A camera pod on each side of a vineyard tractor photographs the vines. This piece is the pod's rear wall and carries everything in it. Datum: its centre, with x along the tractor.

- The pod's shell is 2 mm aluminium sheet, welded round this piece; outside it is an octagon with corners at (±165, ±48) and (±100, ±105) mm
- Four rubber mounts hold the pod by M8 screws at x = ±55, y = ±64 mm
- The camera, 2.6 kg, is held by two M6 screws at x = 0, y = ±64 mm, fitted from the front
- Cables enter near the pod's front end, which is −x on one side of the tractor and +x on the other
- The whole pod weighs about 7 kg and shakes at up to 5 g
- Dust and spray mist; 240 a year

At 5 g the pod pulls with about 350 N, little for any plate this size. The camera's threads decide the thickness: 6 mm gives an M6 screw six turns without inserts. The alloy is 5052, which welds to the shell and resists spray.

The outline follows the shell's inside with 0.1 mm to spare, 325.8 × 205.8 mm, so the plate drops in and squares the folded sheets for welding.

The plate is laser cut, and only the two camera holes are tapped. The mounts' screws pass through 9 mm holes.

Cable holes of 20 mm sit at both ends, x = ±140 mm, so one part serves left and right. Each pod uses only one of them. The other must be plugged, or mist will get in.

CAD program (FreeCAD, mm):

```python
"""Pod back."""

import math

import FreeCAD as App
import Part
from FreeCAD import Vector

SIDES = (-1, 1)  # left, right
CLEAR = {3: 3.4, 4: 4.5, 5: 5.5, 6: 6.6, 8: 9, 10: 11, 12: 13.5, 16: 17.5, 20: 22}


def tan(angle):
    return math.tan(math.radians(angle))


def heading(a, b):
    return math.degrees(math.atan2(b[1] - a[1], b[0] - a[0]))


def both(points):
    """The points and their mirror images across the sketch's second axis."""
    return [(side * p[0], *p[1:]) for p in points for side in SIDES]


def grid(xs, ys):
    return [(x, y) for x in xs for y in ys]


def symmetric(half):
    """A closed outline from its right half, listed from the bottom up."""
    return [*half, *[(-p[0], *p[1:]) for p in half[::-1] if p[0]]]


def cut_plate(corners, radius, thickness, holes=()):
    """A flat piece from its corners, their fillet radius and holes (diameter, centres)."""
    points = [Vector(x, y, 0) for x, y in corners]
    plate = Part.Face(Part.makePolygon(points + points[:1])).extrude(Vector(0, 0, thickness))
    upright = [e for e in plate.Edges if e.BoundBox.ZLength > thickness / 2]
    plate = plate.makeFillet(radius, upright)
    for diameter, at in holes:
        for x, y in at:
            plate = plate.cut(Part.makeCylinder(diameter / 2, thickness, Vector(x, y, 0)))
    return plate


POD_MOUNTS = grid((-55, 55), (-64, 64))
POD_CORNERS = [(165, 48), (100, 105)]
POD_SHEET = 2
POD_PLATE = 6
POD_HOLE = 20
POD_CABLES = both([(140, 0)])
CAMERA_LUGS = [(0, -64), (0, 64)]


def octagon(inset):
    (a, b), (c, d) = POD_CORNERS
    slant = heading((0, 0), (a - c, d - b))
    half = [(a - inset, b - inset * tan(45 - slant / 2)), (c - inset * tan(slant / 2), d - inset)]
    return symmetric([*[(x, -y) for x, y in half[::-1]], *half])


def make_pod_back():
    return cut_plate(octagon(POD_SHEET + 0.1), 2, POD_PLATE,
                     [(CLEAR[8], POD_MOUNTS), (6, CAMERA_LUGS), (POD_HOLE, POD_CABLES)])


result = make_pod_back()
Part.show(result)
```
